A hand lift is locked by squeezing the 1.2 mm wall of its column between a sleeve outside and this piece inside, which travels with the lift's aluminium block. Measured from the block's left face and top edge, the wall's inner surface is 8.3 mm away, the knob's M8 stud comes through a 9 mm slot in it 10.2 mm above the edge, and two M4 threads in the block lie 22.8 mm below the edge, 19.5 mm each side of the stud's line. A ball bush rises 11 mm above the block, 3.5 mm behind its face, and the column is 87.6 mm deep inside. Turned with 3 N m, the knob pulls with about 1.9 kN, and the lock must hold an 80 N head; 300 a year are wanted.

The stud needs a strong thread and the wall a hard backing, so this is steel and not part of the aluminium block. Flat bar 8 mm thick gives the M8 one diameter of thread and leaves 0.3 mm to the wall, so the lift runs free when unlocked and the sheet springs across easily.

The piece is 54 mm wide and 50 mm high. It reaches 19 mm above the block, so the stud's hole lies over the top edge, where the block is out of its way. Its two screws are countersunk, because any head standing proud would scrape the wall.

With friction of 0.15 on both sides of the sheet, 1.9 kN holds about 570 N, seven times the head's weight. The stud sits midway between the screws, so that load does not twist the plate.

It is sawn, then drilled, countersunk and tapped in a jig, and zinc plated.

The model, in CadQuery:

```python
"""Lock anvil. y runs up from its lower edge, which lies 30.8 below the block's top edge; z = 0 lies on the block's left face.

LOCK_Z and ANVIL_Z are the heights of the stud and of that lower edge above the bench, at one place of the lift.
"""

import cadquery as cq

PLATE_T = 8
LOCK_Z = 309
ANVIL_W = 54
ANVIL_H = 50
ANVIL_Z = 268
ANVIL_SCREWS = [(-19.5, 8), (19.5, 8)]
CLEAR = {3: 3.4, 4: 4.5, 5: 5.5, 6: 6.6, 8: 9}


def countersink(body, points, m):
    """For an ISO 10642 head."""
    return (
        body.faces(">Z")
        .workplane(origin=(0, 0, 0))
        .pushPoints(points)
        .cskHole(CLEAR[m], 2.24 * m, 90)
    )


anvil = cq.Workplane("XY").box(ANVIL_W, ANVIL_H, PLATE_T, centered=(True, False, False))
anvil = countersink(anvil, ANVIL_SCREWS, 4)
anvil = (
    anvil.faces(">Z")
    .workplane(origin=(0, 0, 0))
    .pushPoints([(0, LOCK_Z - ANVIL_Z)])
    .hole(8)
)

result = anvil
```
